This hand lever pulls a cabinet door in against its sponge seal and keeps it shut. Measure from its pivot axis; the door frame's face is 46 mm behind.

- Pivot: an 11.92 mm bush, with 14 mm between its washers.
- Roller on the frame: 10 mm diameter, level with the pivot and 30 mm towards the frame when the door is fully in. It sits in a 10 mm wide fork, open below, that reaches 26 mm above the roller's axis. The fork's cheeks start 21 mm from the pivot.
- Stop: a 12 mm sleeve, 9.2 mm towards the frame and 41.7 mm below the pivot, met when the lever has swung out 45°.

The seal resists over the last 2.4 mm, rising to 220 N at the roller. Closing may take 50 N by hand. Fully open, the lever must stand a 150 N yank. It is wiped with isopropanol. At 600 a year, modest tooling is acceptable.

Closing force sets the hook, and the yank sets its root. The ramp draws the door in by 4 mm: 2.4 mm of squeeze and 1.6 mm to catch the roller. Its last 1.3 mm is spread over 11°, or 7 mm per radian, so a hand 100 mm down needs 220 × 7 / 100 = 15 N before friction. Past the crest, a seat 0.5 mm deeper lets the seal's own load hold the roller.

The hook is 8 mm wide, with 1 mm each side in the fork. The grip is 14 mm wide, ends 150 mm below the pivot and stands at least 52 mm off the frame, which leaves room for fingers.

A yank at the tip puts 150 × 150 / 36 = 625 N on the stop. The hook's 8 × 12 mm root then sees 625 × 24 / 192 = 78 MPa, against about 205 MPa yield.

Investment casting in the cast grade of 304 forms ramp, seat and grip together. Only the 12 mm pivot hole is reamed, for 0.08 mm of play.

CAD program (CadQuery, mm):

```python
"""Latch lever."""

from math import cos, radians, sin, sqrt
import cadquery as cq

PIVOT_Y = -46
ROLLER_Y = -16
ROLLER_D = 10
REACH = ROLLER_Y - PIVOT_Y
DRAW = 4
OVER_CENTRE = 0.5
LEVER_W, LEVER_L, HOOK_W, HOOK_R, HOOK_DROP = 14, 150, 8, 43, 17
PIVOT_D = 12


def polar(radius, degrees):
    return radius * cos(radians(degrees)), radius * sin(radians(degrees))


crest, seat, r = REACH + ROLLER_D / 2, REACH + OVER_CENTRE, ROLLER_D / 2
grip = (
    cq.Workplane("YZ")
    .polyline([(12, 12), (-12, 12), (-19, -25), (-17, -LEVER_L), (-8, -LEVER_L), (-6, -45), (12, -HOOK_DROP)])
    .close()
    .extrude(LEVER_W / 2, both=True)
    .edges("|X")
    .fillet(4)
    .faces("<X or >X")
    .edges()
    .fillet(1.5)
)

heel = (sqrt(HOOK_R**2 - HOOK_DROP**2), -HOOK_DROP)
hook = (
    cq.Workplane("YZ")
    .moveTo(seat, -r)
    .lineTo(8, -r)
    .lineTo(8, -HOOK_DROP)
    .lineTo(*heel)
    .threePointArc((HOOK_R, 0), polar(HOOK_R, 30))
    .threePointArc(polar(HOOK_R - 2, 32.5), polar(crest + DRAW, 30))
    .threePointArc(polar(crest + DRAW / 3, 19), polar(crest, 8))  # the ramp draws the door in
    .lineTo(seat + r, 0)  # past the crest, the gasket's load holds the roller in its seat
    .threePointArc((seat + r * cos(radians(45)), -r * sin(radians(45))), (seat, -r))
    .close()
    .extrude(HOOK_W / 2, both=True)
)

part = (
    grip.union(hook)
    .edges()
    .filter(lambda e: round(abs(e.Center().x), 2) == HOOK_W / 2 and e.Center().y < 13)
    .fillet(1)  # the hook's root
)

pivot = cq.Workplane("YZ").circle(PIVOT_D / 2).extrude(LEVER_W, both=True)
result = part.cut(pivot)
```
